In the coupling of a small tugger, a sliding block is pushed up by two springs, each round a vertical rod. Design the rod; we need 600 a year.

Heights are measured down from the underside of the fixed bridge plate. The block's underside is 63.5 mm down when raised and 113.5 mm down when lowered. The rods stand 92 mm apart and pass through 10.5 mm holes in the block, which must neither jam nor turn. Each spring is 14 mm outside, of 1.2 mm wire, 190 mm long when free, with 0.315 N/mm. It sits under the block and must give at least 20 N raised and at most 40 N lowered.

The bridge plate, 8 mm thick, and the 4 mm foot plate that carries the springs both have 6.6 mm holes on the rod's axis. Indoors, thousands of strokes a year.

Spring force sets the length. With the foot 185 mm below the bridge, the spring is 71.5 mm long when lowered and 121.5 mm when raised. That gives 118.5 × 0.315 = 37 N and 68.5 × 0.315 = 22 N, both inside the limits.

For the diameter I take 10 mm. It leaves 0.25 mm all round in the block's holes and 0.8 mm inside the spring, so the spring is guided and can't buckle.

The block and coils rub on the rod at every stroke, so it is ground, hardened shafting, used at its stock diameter. A toothed saw won't bite its hard skin, so the shop cuts it to length with an abrasive wheel, faces both ends square within 0.01 mm across the rod and taps M6, 14 mm deep, in each. An end 0.1 mm out of square, as a plain cut may leave it, would lean the rod 1.1 mm at the lowered block and jam it; 0.01 mm leans it only 0.11 mm. Screws through the bridge and foot plates then clamp the faced ends, and the rod needs no shoulders. The plates' 6.6 mm holes let a rod sit 0.3 mm off its axis, more than the block's 0.25 mm, so the upper screws are tightened with the block on the rods. Loose rods give way to the block, so it must slide freely over its whole stroke once the screws are tight; if it binds, they are loosened and the rods shifted.

The part in CadQuery (millimetres):

```python
"""Guide rod. z = 0 is its lower end, on the foot plate; the bridge plate's underside is at z = 185."""

from math import radians, tan
import cadquery as cq

PITCH = {3: 0.5, 4: 0.7, 5: 0.8, 6: 1.0, 8: 1.25, 10: 1.5}
ROD_D = 10
ROD_L = 185


def tapped(body, thread, depth, places):
    """Blind tapped holes, drilled three pitches past the thread."""
    core, floor = (thread - PITCH[thread]) / 2, -depth - 3 * PITCH[thread]
    hole = (
        cq.Workplane("XZ")
        .polyline([(0, 1), (thread / 2, 1), (thread / 2, -depth), (core, -depth), (core, floor), (0, floor - core * tan(radians(31)))])
        .close()
        .revolve(360, (0, 0, 0), (0, 1, 0))
    )
    for place in places:
        body = body.cut(cq.Workplane(obj=hole.val().moved(place)))
    return body


rod = cq.Workplane("XY").circle(ROD_D / 2).extrude(ROD_L)
rod = tapped(rod, 6, 14, [cq.Location((0, 0, 0), (1, 0, 0), 180), cq.Location((0, 0, ROD_L))])

result = rod
```
